A ball screw's thrust bearings need a clamp that holds them in their housing when the leg is pulled, with up to 9 kN. Take the housing's end face as datum. The pair's Ø40 outer rings stand 4 mm proud of it, or up to 0.5 mm less, and the inner ring is Ø25 outside. The face, Ø66, has four M5 threads on a 52 mm circle. A piston skirt with a 68 mm bore passes round the outside. Screw heads on a 51 mm circle come down to 13 mm above the datum when the leg first touches its rubber end stop, and lower as the rubber gives. 240 are needed a year.

The clamp has to press on the outer rings and on nothing else. I turn a Ø66 ring, 7 mm thick, with a recess 40.4 mm wide and 3 deep. It stands 1 mm off the housing, so it still clamps when the pair is half a millimetre narrow. The 33 mm bore clears the inner ring.

Its top lies 8 mm above the housing, which leaves 5 mm for the end stop to squeeze. Ordinary M5 heads, 5 mm high, would use all of that, so the screws are countersunk flush. The lip over the bearing is 4 mm thick; 9 kN shears it with 9000 / (π x 40.4 x 4) = 18 MPa. Bending is worse: the screws pull 7.75 mm outside the middle of the bearing's rim, and the ring's section through a screw hole has a modulus of 58 mm³, so 9 kN bends it with 9000 x 7.75 / (2π x 58) = 191 MPa. C45 bar of this size yields at 305 MPa or more. As the ring stands off the housing, the whole pull of the screws bends it too, so they are tightened to 3 N m and no more, about 3 kN each: 12 kN in all, which holds the pair against 9 kN and bends the ring with 255 MPa. C45 keeps such a thin lip stiff and bears the countersunk heads well. Blackening is enough inside a closed cylinder.

CAD program (build123d, mm):

```python
"""Bearing retainer. z = 0 is its underside, 1 mm above the housing's end face; the screw heads lie at the top."""

import math
from build123d import *

BEARING_OD = 40
BEARING_SHOULDER = 33
BOSS_D, RETAINER_T, RETAINER_R, RETAINER_PILOT = 66, 7, 26, 3
CLEARANCE = {3: 3.2, 4: 4.5, 5: 5.5, 6: 6.6, 8: 9}
SINK = 2.24  # ISO 10642 head, in diameters
DOWN = (Align.CENTER, Align.CENTER, Align.MAX)
HERE = Location()


def sin(angle):
    return math.sin(math.radians(angle))


def cos(angle):
    return math.cos(math.radians(angle))


def polar(azimuth, r, side=0):
    return r * cos(azimuth) - side * sin(azimuth), r * sin(azimuth) + side * cos(azimuth)


def ring(r, count, first=0):
    return [polar(first + 360 * k / count, r) for k in range(count)]


def at(points, z=0, turn=HERE, on=HERE):
    return [on * Pos(x, y, z) * turn for x, y in points]


def contour(start, *steps, bore=False):
    """A turned line as (radius, z). Each step is (diameter, z of its end[, chamfer]); every outer corner is chamfered."""
    way, line = -1 if bore else 1, []
    for k, (d, end, *edge) in enumerate(steps):
        for z, along, other in ((start, 1, k - 1), (end, -1, k + 1)):
            drop = way * (d - steps[other][0]) / 2 if 0 <= other < len(steps) else d
            c = min(edge[0] if edge else 0.5, drop)
            for corner in [(d / 2 - way * c, z), (d / 2, z + along * c)][::along] if c > 0 else [(d / 2, z)]:
                if not line or math.dist(corner, line[-1]) > 1e-6:
                    line.append(corner)
        start = end
    return line


def half_section(outside, inside=None):
    with BuildSketch(Plane.XZ) as half:
        Polygon(*outside, *(inside or [(0, outside[0][1]), (0, outside[-1][1])])[::-1], align=None)
    return half.sketch


def drilled(d, depth):
    Cylinder(d / 2, depth, align=DOWN, mode=Mode.SUBTRACT)


def countersunk(d, depth):
    drilled(CLEARANCE[d], depth)
    Cone(0, SINK * d / 2, SINK * d / 2, align=DOWN, mode=Mode.SUBTRACT)


RETAINER_SCREWS = ring(RETAINER_R, 4, 45)
RETAINER_LINES = contour(0, (BOSS_D, RETAINER_T)), contour(0, (BEARING_OD + 0.4, RETAINER_PILOT), (BEARING_SHOULDER, RETAINER_T), bore=True)

with BuildPart() as retainer:
    revolve(half_section(*RETAINER_LINES), Axis.Z)
    with Locations(*at(RETAINER_SCREWS, RETAINER_T)):
        countersunk(5, RETAINER_T)

result = retainer.part
```
